This core of a quick-release wrist joins a prosthetic hand to a forearm socket of 32 mm bore. Behind its front face, the datum, five 4 mm balls must move out into the socket's groove at 29 mm; a locking ring of 25.94 mm slides inside, carrying three 2 mm pins at 12 mm that need 1.9 mm of travel toward the hand, against a 25 mm wave spring between the ring and the front flange, and then a 25° turn; the socket's flange lies at 21 mm, and a collar surrounds the rear part, with a bore of 41.8 mm from 8.4 to 14.6 mm and of 44.3 mm from there to 20.5 mm. The hand's frame takes four M2.5 screws about 18.4 mm off axis, entered from behind, and has two 2 mm dowels that stand 2.5 mm out of it, 16.4 mm off axis; a 2 mm screw, also from behind and 18.4 mm off axis, holds the hand's back cover. A 12 mm connector sits in the centre, six 4 × 5 mm click plungers lie on a 38 mm circle, and the joint bears 245 N of pull and 880 N of push (500 a year).

Nearly every surface is round and shares one axis, so the plug is turned, then drilled and slotted on the mill. It is 7075 aluminium, hard anodised because balls, pins and ring rub on it.

The spigot is 31.94 mm, a running fit in the socket, and its 26 mm bore guides the locking ring. Each ball's seat is drilled from the opposite wall and stops short of a 3.7 mm mouth, so a 4 mm ball can show itself but not fall out. The pull loads each with 49 N along the arm.

A 44 mm disc, 6.1 mm thick, holds the plungers and takes the push on the socket's flange. Holes of 4.7 mm through it pass screws and key to the 4 mm front flange.

Three bayonet slots in the neck have a square notch: the pins must slide before they can turn.

CAD program (FreeCAD, mm):

```python
"""Wrist plug. X runs along the axis toward the hand, Z toward the back of the hand; the front face, the datum, lies at x = 3."""

import math
import FreeCAD as App
import Part
from FreeCAD import Vector

X = Vector(1, 0, 0)
Z = Vector(0, 0, 1)
SMALL_PIN_D = 2
RUN = 0.03
LEAD_IN = 0.3
WRIST_FACE = 3
RAIL_Y = 11
WRIST_SCREWS = [(-RAIL_Y, 14.7), (RAIL_Y, 14.7), (-4, -17.9), (4, -17.9)]
WRIST_DOWELS = [(-6.6, 15), (6.6, 15)]
FRAME_DOWEL = (6, 3.5)
PLASTIC_SCREW = (2, 6, 0.9)
COVER_LUG = (5, 2.4, 18.4)
COLLAR_RIBS = 28
PLUG_FLANGE, PLUG_DISC, PLUG_RADIUS, PLUG_BORE, PLUG_END = (-1, 20.6), (-17.9, -11.8, 22), 16, 13, -31
LOCK_TURN = 25
LOCK_PIN_X = -9
LOCK_LIFT = 1.9
LOCK_PIN_RIBS = (9, 17, 26)
BALLS, FIRST_BALL, BALL_D, BALL_X, BALL_MOUTH = 5, 10, 4, -26, (3.7, 15.7)  # the mouth keeps the ball in: d, radius at which it starts
CLICK_RADIUS = 19
CLICK_TURNS = (0, 30, 150, 180, 210, 330)
PLUNGER = (4, 5, 3)
PLUNGER_COLLAR = (4.6, 0.9)
COAX_THREAD = (12, 1)


def polar(radius, degrees):
    return radius * math.cos(math.radians(degrees)), radius * math.sin(math.radians(degrees))


def outline(corners):
    """The face of an anticlockwise polygon (x, y, corner radius)."""
    points, arcs = [Vector(x, y, 0) for x, y, _ in corners], []
    for k, p in enumerate(points):
        r = corners[k][2]
        a = (points[k - 1] - p).normalize()
        b = (points[(k + 1) % len(points)] - p).normalize()
        half = a.getAngle(b) / 2
        middle = (a + b).normalize() * (r / math.sin(half) - r)
        arcs.append((p + a * (r / math.tan(half)), p + middle, p + b * (r / math.tan(half))))
    edges = []
    for k, arc in enumerate(arcs):
        edges.append(Part.Arc(*arc).toShape())
        edges.append(Part.LineSegment(arc[2], arcs[(k + 1) % len(arcs)][0]).toShape())
    return Part.Face(Part.Wire(edges))


def turned(profile):
    """Revolves a profile (x, radius) about X."""
    points = [Vector(x, radius, 0) for x, radius in profile]
    return Part.Face(Part.makePolygon(points + points[:1])).revolve(Vector(0, 0, 0), X, 360)


def hole(at, along, d, depth, **more):
    """A drilled hole; more: tap, tap_depth, pitch, ream, ream_depth, countersink, flat."""
    return dict(at=Vector(at), along=Vector(along), d=d, depth=depth, **more)


def reamed(at, along, d, length):
    return hole(at, along, round(d - 0.2, 1), length + 0.6, ream=d, ream_depth=length)


def led(h, lead=LEAD_IN):
    """A hole with a lead-in at its mouth."""
    return dict(h, countersink=round(h.get("tap", h.get("ream", h["d"])) + 2 * lead, 1))


def drill(body, holes):
    for h in holes:
        r, sized = h["d"] / 2, h.get("tap", h.get("ream", 0)) / 2
        length = h.get("tap_depth", h.get("ream_depth", h["depth"]))
        steps = [(-0.5, sized), (length, sized), (length, r)] if sized else [(-0.5, r)]
        if "countersink" in h:
            steps = [(-0.5, h["countersink"] / 2), (0, h["countersink"] / 2), (h["countersink"] / 2 - steps[0][1], steps[0][1]), *steps[1:]]
        steps += [(h["depth"], r), (h["depth"] + (0 if h.get("flat") else 0.6 * r), 0)]
        tool = turned([(-0.5, 0), *steps])
        tool.Placement = App.Placement(h["at"], App.Rotation(X, h["along"]))
        body = body.cut(tool)
    return body


def moved(turn, holes):
    return [dict(h, at=turn.multVec(h["at"]), along=turn.multVec(h["along"])) for h in holes]


PLUG = [(WRIST_FACE, 0), (WRIST_FACE, PLUG_FLANGE[1] - 0.3), (WRIST_FACE - 0.3, PLUG_FLANGE[1]), (PLUG_FLANGE[0], PLUG_FLANGE[1]), (PLUG_FLANGE[0], PLUG_RADIUS - 0.1), (PLUG_DISC[1], PLUG_RADIUS - 0.1), (PLUG_DISC[1], PLUG_DISC[2]),
        (PLUG_DISC[0], PLUG_DISC[2]), (PLUG_DISC[0], PLUG_RADIUS - RUN), (PLUG_END + 1, PLUG_RADIUS - RUN), (PLUG_END, PLUG_RADIUS - RUN - 1), (PLUG_END, PLUG_BORE + 0.4), (PLUG_END + 0.4, PLUG_BORE), (PLUG_FLANGE[0], PLUG_BORE), (PLUG_FLANGE[0], 0)]
BALL_TURNS = [App.Rotation(X, FIRST_BALL + 360 * k / BALLS) for k in range(BALLS)]
CLICK_PLACES = [polar(CLICK_RADIUS, turn) for turn in CLICK_TURNS]
COAX_HOLE = dict(tap=COAX_THREAD[0], pitch=COAX_THREAD[1], tap_depth=6)
PLUG_THREAD = hole((WRIST_FACE, 0, 0), -X, COAX_THREAD[0] - COAX_THREAD[1], 8, **COAX_HOLE)
SCREW_WAYS = [hole((PLUG_DISC[0], y, z), X, 4.7, PLUG_FLANGE[0] - PLUG_DISC[0], flat=True) for y, z in [*WRIST_SCREWS, (0, COVER_LUG[2])]]
FLANGE_HOLES = [hole((WRIST_FACE, y, z), -X, 2.7, 4.5) for y, z in WRIST_SCREWS] + [led(hole((WRIST_FACE, y, z), -X, SMALL_PIN_D + 0.05, FRAME_DOWEL[0] - FRAME_DOWEL[1] + 0.4, flat=True)) for y, z in WRIST_DOWELS]
FLANGE_HOLES += [hole((WRIST_FACE, 0, COVER_LUG[2]), -X, PLASTIC_SCREW[0] + 0.1, 4.5)]
PLUNGER_SEATS = [h for y, z in CLICK_PLACES for h in (hole((PLUG_DISC[0], y, z), X, PLUNGER_COLLAR[0] + 0.1, PLUNGER_COLLAR[1], flat=True), reamed((PLUG_DISC[0], y, z), X, PLUNGER[0], PLUG_DISC[1] - PLUG_DISC[0] + 0.5))]
BALL_SEATS = [h for turn in BALL_TURNS for h in moved(turn, [hole((BALL_X, 0, PLUG_RADIUS), -Z, BALL_MOUTH[0], 4), hole((BALL_X, 0, -PLUG_RADIUS), Z, BALL_D + 0.1, PLUG_RADIUS + BALL_MOUTH[1])])]
PLUG_HOLES = [PLUG_THREAD, *SCREW_WAYS, *FLANGE_HOLES, *PLUNGER_SEATS, *BALL_SEATS]
LOCK_SLOT = (4.42, 1.78, 0.15)  # half length, which stops the collar; where the notch begins; the play on the pin
LOCK_SLOT_TURNS = [round(360 * (k + 0.5) / COLLAR_RIBS - LOCK_TURN / 2, 1) for k in LOCK_PIN_RIBS]


def lock_slot():
    """A bayonet slot: the spring holds the pin in the notch, whose square flank no twist of the collar can climb."""
    half, notch, play = LOCK_SLOT
    seat, front = LOCK_PIN_X - SMALL_PIN_D / 2, LOCK_PIN_X + LOCK_LIFT + SMALL_PIN_D / 2
    rear = front - SMALL_PIN_D - play
    return outline([(seat, -half, 0.9), (front, -half, 0.9), (front, half, 0.9), (rear, half, 0.9), (rear, -notch, 0.2), (seat, -notch, 0.9)])


part = turned(PLUG)
for turn in LOCK_SLOT_TURNS:
    part = part.cut(lock_slot().extrude(Z * 25).rotated(Vector(0, 0, 0), X, turn))
part = drill(part, PLUG_HOLES)

result = part.removeSplitter()
Part.show(result)
```
